Power packages stand in pairs against a heat sink, and one clamp has to press both, each with 30 to 50 N at its middle, through years of warming and cooling. It is held by one M2.5 screw in the face of a rib 5.5 mm wide between them; from the screw's axis the packages' middles lie 14.5 to either side, their front faces are 1.5 further back than the rib's face, and a ledge 6 below the axis can bear an edge. Five go into each rectifier, which makes 500,000 a year.

Pads settle and temperatures change, so the force should come from a spring and not from the screw's torque. Stainless spring steel 301, 0.61 thick, is stamped and bent in a progressive die.

The strip is 12 wide. Its lower edge therefore lies on the ledge, and the clamp can't turn while the screw is tightened.

The middle lies flat on the rib. Both arms lean back to a rounded knee, 14.5 out, that touches the package 1.5 behind the rib's face. The ends turn away, so no edge digs into the plastic.

The packages push the arms away from the rib, so it is the screw's head, 5 across, that holds them. An arm bends over 12 from the head's edge and gives 76 N/mm. For 40 N its free shape stands 0.53 further back than it sits. The stress is then 40 x 12 / (12 x 0.61² / 6) = 645 MPa, which hard 301 bears.

The model has the clamp as it leaves the die, with its knees 2.03 behind the rib's face. With them at 1.5, where the packages' faces lie, it would touch the packages but not press them. The screw draws the middle down onto the rib, and the packages hold the knees back at 1.5.

The model, in FreeCAD:

```python
"""Spring clamp as it leaves the die, not as it sits on the packages."""

import FreeCAD as App
import Part
from FreeCAD import Vector

CLEAR_D = 2.7
PAIR_OFFSET = 14.5
CLAMP_W = 12
CLAMP_T = 0.61
CLAMP_R = 2.5
# free shape: the knees reach 2.03 behind the rib's face, and the packages press them back to 1.5
CLAMP_PATH = [(-18, 1.04), (-PAIR_OFFSET, 1.79), (-5.5, -CLAMP_T / 2), (5.5, -CLAMP_T / 2), (PAIR_OFFSET, 1.79), (18, 1.04)]


def bent(path, thickness):
    """Sharp-cornered outline of a bent strip, from the corners of its middle line."""
    points = [Vector(x, y, 0) for x, y in path]
    normals = [(b - a).normalize().cross(Vector(0, 0, -1)) for a, b in zip(points, points[1:])]
    mitres = [
        (m + n) * (thickness / 2 / (1 + m.dot(n)))
        for m, n in zip(normals[:1] + normals, normals + normals[-1:])
    ]
    upper = [p + m for p, m in zip(points, mitres)]
    lower = [p - m for p, m in zip(points, mitres)]
    return upper + lower[::-1]


def edges_at(shape, corners):
    """Edges across the strip whose midpoints lie on the given outline corners."""
    return [e for e in shape.Edges if any(e.CenterOfMass.distanceToPoint(c) < 1e-4 for c in corners)]


outline = bent(CLAMP_PATH, CLAMP_T)
clamp = Part.Face(Part.makePolygon(outline + outline[:1])).extrude(Vector(0, 0, CLAMP_W))
clamp = clamp.translated(Vector(0, 0, -CLAMP_W / 2))

# inside of the bends, then outside
clamp = clamp.makeFillet(CLAMP_R, edges_at(clamp, [outline[i] for i in (2, 3, 7, 10)]))
clamp = clamp.makeFillet(CLAMP_R + CLAMP_T, edges_at(clamp, [outline[i] for i in (1, 4, 8, 9)]))

clamp = clamp.cut(Part.makeCylinder(CLEAR_D / 2, 2 * CLAMP_W, Vector(0, -CLAMP_W, 0), Vector(0, 1, 0)))

result = clamp
Part.show(result)
```
